A hand winch's crank turns this shaft, which turns a pinion inside the frame. Positions are along its axis from the frame's middle, crank end negative, in mm.

- Bushes: bore 16 from -46.5 to -37.2; bore 13 from 37.2 to 46.5.
- Pinion from -37 to -27; its hole is 16 across with two flats 13.5 apart.
- Crank hub: 8.5 thick in all, hole 15 across with two flats 9 apart, clamped against the shaft at -48.5 by an M12 lock nut 12 high. Its flats stand 9° from the pinion's.
- Assembled from the crank side; the pinion is slipped on inside the frame. Neither may slide out.
- Torque 31 N m at the crank, with 200 N across the handle, 80 outside the hub's seat.
- Greased, outdoors, salt water; 50,000 a year.

Since it enters from the crank side, the shaft gets thinner toward the far end: an 18 mm collar, then journals of 15.9 and 12.9 mm. The collar stops it inward. The pinion slides over the thin end onto flats 13.3 mm apart, stops where they end, and is kept by a circlip. An E-ring outside the far bush is a second keeper.

The weakest loaded section is at the crank, 8.8 mm across flats on a 14.8 mm seat. Torsion there is about 120 MPa and bending about 95 MPa, some 230 MPa together, which is modest for 42CrMo4.

Those flats run right out to the tip. Otherwise the hub's 9 mm opening could not pass the M12 thread. They cost the thread about half its crest. The seat ends 0.5 mm inside the hub's outer face, behind a 2.5 mm thread relief, so the nut clamps the hub and not a shoulder.

The shaft is turned from bar, the flats are milled, and it is zinc plated.

The model, in FreeCAD:

```python
"""Drive shaft."""

import FreeCAD as App
import Part
from FreeCAD import Vector

FRAME_W = 86
OUTER = FRAME_W / 2
GEAR_T = 6
GEAR_X = -33.5
PLATE_T = 2.5
PLATES = 4
PINION_W, OVERHANG = PLATES * PLATE_T, 0.5  # the pinion reaches past both faces of the gear
PINION_X = GEAR_X + GEAR_T + OVERHANG - PINION_W
JOURNAL_D, SHAFT_D, JOURNAL_PLAY, END_PLAY, SHAFT_COLLAR_D = 16, 13, 0.1, 0.2, 18
PINION_FLATS, PINION_PHASE, KEY_PLAY = 13.5, 9, 0.2  # the phase is the angle from the crank's flats to the pinion's
BUSH_FLANGE_T = 3.5
CIRCLIP_D = 12.4
CIRCLIP_GROOVE_W = 1.1
CIRCLIP_X = PINION_X + PINION_W + END_PLAY
RING_D, GROOVE_W, RING_X = 10, 1.3, OUTER + BUSH_FLANGE_T + 2 * END_PLAY  # DIN 6799 size 10
THREAD_D = 12
CRANK_FLATS = 9
TIP_X = -70
HUB_X = -48.5
END_X = 51
CRANK_SEAT_D = 15
RELIEF_D, RELIEF_W = 9.6, 2.5
ARM_T = 6
CLIP_T = 2.5
ARM_X = HUB_X - CLIP_T - ARM_T
SEAT_X = ARM_X + 0.5


def shaft_profile():
    """(radius, x) from the threaded tip to the far end, without the grooves. The crank is clamped against the collar."""
    thread, crank, collar = THREAD_D / 2, (CRANK_SEAT_D - KEY_PLAY) / 2, SHAFT_COLLAR_D / 2
    journal, seat, body = (JOURNAL_D - JOURNAL_PLAY) / 2, (JOURNAL_D - KEY_PLAY) / 2, (SHAFT_D - JOURNAL_PLAY) / 2
    thrust = -OUTER - BUSH_FLANGE_T - END_PLAY
    return [(thread - 1.2, TIP_X), (thread, TIP_X + 1.2), (thread, SEAT_X), (crank, SEAT_X), (crank, HUB_X), (collar, HUB_X),
            (collar, thrust), (journal, thrust), (journal, PINION_X), (seat, PINION_X + 1), (seat, CIRCLIP_X - 0.5), (seat - 0.5, CIRCLIP_X),
            (body, CIRCLIP_X), (body, END_X - 0.5), (body - 0.5, END_X)]


def shaft_grooves():
    """(diameter, x, width) of the thread's relief, the circlip's groove and the E-ring's."""
    return [(RELIEF_D, SEAT_X - RELIEF_W, RELIEF_W), (CIRCLIP_D, CIRCLIP_X, CIRCLIP_GROOVE_W), (RING_D, RING_X, GROOVE_W)]


def shaft_flats():
    """(across, from x, to x, angle) of the flats for the crank and for the pinion."""
    return [(CRANK_FLATS - KEY_PLAY, TIP_X, HUB_X, 0), (PINION_FLATS - KEY_PLAY, PINION_X, CIRCLIP_X, PINION_PHASE)]


axis = Vector(0, 0, 1)
points = [Vector(r, 0, x) for r, x in [(0, TIP_X), *shaft_profile(), (0, END_X), (0, TIP_X)]]
shaft = Part.Face(Part.makePolygon(points)).revolve(Vector(0, 0, 0), axis, 360)
for d, start, width in shaft_grooves():
    base = Vector(0, 0, start)
    groove = Part.makeCylinder(SHAFT_COLLAR_D / 2, width, base).cut(Part.makeCylinder(d / 2, width, base))
    shaft = shaft.cut(groove)
for across, start, end, angle in shaft_flats():
    for side in (angle, angle + 180):
        flat = Part.makeBox(JOURNAL_D, JOURNAL_D, end - start, Vector(across / 2, -JOURNAL_D / 2, start))
        flat.rotate(Vector(0, 0, 0), axis, side)
        shaft = shaft.cut(flat)

result = shaft.removeSplitter()
Part.show(result)
```
